Design the left outer wall of a biosafety cabinet's casing, 1,000 a year. Air behind it is under suction, up to 500 Pa. The casing is lowered over a stainless chamber whose foot ends 1.7 mm inside the wall's outer face.

Datum: the outer face's bottom rear corner. The roof is 1,405 mm up. The front plane starts 695 mm forward and leans back 7°. Back and roof sheets lap inside the wall's edges.

On the front plane, as mm in from the outer face / mm up the slope:
- service plate gasket: 46 to 60 / 785 to 1,388; five M4 screws at 53 / from 876.5, 105 apart
- window guide, M4: 15 / 48 (nut in the chamber), 800, 1,150
- winding bracket, M6: 18 / 1,310, 1,370
- chamber flange behind: 35 to 60 / 88 to 768

Two 20 mm tap entries lie 322 and 418 mm forward, 230 mm up. Outside is wiped with ethanol.

This wall is outside the washed chamber, so I make it from 1.2 mm DC01 steel, laser cut, folded and powder coated, instead of stainless.

Three edges fold inward: 25 mm at the rear, 60 mm at the roof and 60 mm along the sloping front. They give the back and roof sheets a lap to join to. The front fold ends exactly at the inner edge of the service plate's gasket, so the full 14 mm of foam bears on it. The two corners between folds are welded shut, because the space inside is under suction.

The bottom edge is left plain. An inward fold there would strike the chamber's foot, only 0.5 mm from the wall's inner face, as the casing is lowered.

A 1.2 mm sheet holds less than two turns of an M4 thread. The front fold therefore takes self-clinching nuts, M4 in 5.4 mm holes and M6 in 8.7 mm; the lowest screw passes through to the chamber.

The model, in FreeCAD:

```python
"""Left wall."""

import FreeCAD as App
import Part
from FreeCAD import Vector
from math import cos, radians, sin, sqrt, tan

THIN = 1.2
CLINCH = {3: 4.2, 4: 5.4, 5: 6.4, 6: 8.7}  # holes for self-clinching nuts
SEAM = 0.2  # gap at corners, which are welded shut with their bend reliefs; the beads are left out
WIDTH, DEPTH, HEIGHT, BASE, SLOPE = 1100, 695, 1405, 630, 7
HALF = WIDTH / 2
LEAN = tan(radians(SLOPE))
FRONT = App.Placement(Vector(HALF, -DEPTH, 0), App.Rotation(Vector(1, 0, 0), 90 - SLOPE))
WALL = 60
REAR_FLANGE = 25
RIVET_HOLE = 4.1
TAP_HOLE, TAP_Y, TAP_Z = 20, (-322, -418), 860  # for gas and water taps
INSIDE = HALF - WALL
LINER_FLANGE = 25
SILL = 88
PAD = 3
OPENING = 200
PANE_H = 690
PANE_LOW = SILL + PAD + OPENING
PANE_TOP = PANE_LOW + PANE_H
GUIDE_L = 1198
JAMB_SCREW_X = 535
JAMB_SCREW_Y = (48, 800, GUIDE_L - 48)
COVER_W = 1008
COVER_TOP = 1388
COVER_RIM = 14
COVER_PITCH, COVER_COLUMN = 105, 5  # screws round the front plate, on soft closed-cell foam
COVER_LOW = PANE_TOP - OPENING + 4
BRACKET_X = 510
BRACKET_LOW = 1275
BRACKET_L = 110

# places on the sloping front: x from the middle of the width, y up the slope
COVER_MIDDLE = (COVER_LOW + COVER_TOP) / 2
COVER_SCREWS = [(-(COVER_W - COVER_RIM) / 2, COVER_MIDDLE + COVER_PITCH * (j - (COVER_COLUMN - 1) / 2))
                for j in range(COVER_COLUMN)]
FRONT_RIVETS = [(-(INSIDE + LINER_FLANGE / 2), 715 + y) for y in (-35, 35)]
JAMB_SCREWS = [(-JAMB_SCREW_X, y) for y in JAMB_SCREW_Y]
BRACKET_SCREWS = [(-BRACKET_X - 22, BRACKET_LOW + BRACKET_L / 2 + 10 + y) for y in (-30, 30)]

UP = Vector(1, 0, 0)  # the walls fold up from the floor along x
BEND = 2 * THIN  # outer radius
RELIEF = BEND + THIN  # above the relief a wall runs on to its neighbours


def front(z, inset=0):
    """Point at height z, inset from the sloping front edge."""
    return Vector(0, z * LEAN - DEPTH + inset / cos(radians(SLOPE)), z)


def prism(points, height):
    return Part.Face(Part.makePolygon(points + points[:1])).extrude(UP * height)


def wall(start, end, length, footprint):
    """A wall folded up from the floor's edge; footprint is its section above the relief."""
    out = (end - start).normalize().cross(UP)

    def at(x, y):
        return start + out * x + UP * y

    def bend(r):
        return Part.Arc(at(0, BEND - r), at(r / sqrt(2), BEND - r / sqrt(2)), at(r, BEND)).toShape()

    section = Part.Wire([
        bend(BEND),
        Part.makeLine(at(BEND, BEND), at(BEND, RELIEF)),
        Part.makeLine(at(BEND, RELIEF), at(THIN, RELIEF)),
        Part.makeLine(at(THIN, RELIEF), at(THIN, BEND)),
        bend(THIN),
        Part.makeLine(at(0, THIN), at(0, 0)),
    ])
    strip = Part.Face(section).extrude(end - start)
    panel = prism([p + UP * RELIEF for p in footprint], length - RELIEF)
    return [strip, panel]


def pierce(spots, d, depth=4):
    """Cutters for holes through the sloping front."""
    axis = FRONT.Rotation.multVec(Vector(0, 0, 1))
    return [Part.makeCylinder(d / 2, 2 * depth, FRONT.multVec(Vector(x, y, -depth)), axis) for x, y in spots]


floor = [front(0, BEND), Vector(0, -BEND, 0), Vector(0, -BEND, HEIGHT - BEND), front(HEIGHT - BEND, BEND)]
gap = THIN + SEAM
forward = Vector(0, -cos(radians(SLOPE)), sin(radians(SLOPE)))

rear_wall = wall(floor[1], floor[2], REAR_FLANGE, [
    Vector(0, -THIN, 0),
    Vector(0, 0, 0),
    Vector(0, 0, HEIGHT - gap),
    Vector(0, -THIN, HEIGHT - gap),
])
top_wall = wall(floor[2], floor[3], WALL, [
    front(HEIGHT - THIN, gap),
    Vector(0, -gap, HEIGHT - THIN),
    Vector(0, -gap, HEIGHT),
    front(HEIGHT, gap),
])
front_wall = wall(floor[3], floor[0], WALL, [
    floor[0] + forward * BEND,
    floor[0] + forward * THIN,
    front(HEIGHT - gap, THIN),
    front(HEIGHT - gap),
])
part = prism(floor, THIN).multiFuse(rear_wall + top_wall + front_wall).removeSplitter()

holes = pierce(COVER_SCREWS + JAMB_SCREWS, CLINCH[4])
holes += pierce(FRONT_RIVETS, RIVET_HOLE)
holes += pierce(BRACKET_SCREWS, CLINCH[6])
holes += [Part.makeCylinder(TAP_HOLE / 2, 8, Vector(-4, y, TAP_Z - BASE), UP) for y in TAP_Y]

result = part.cut(holes)
Part.show(result)
```
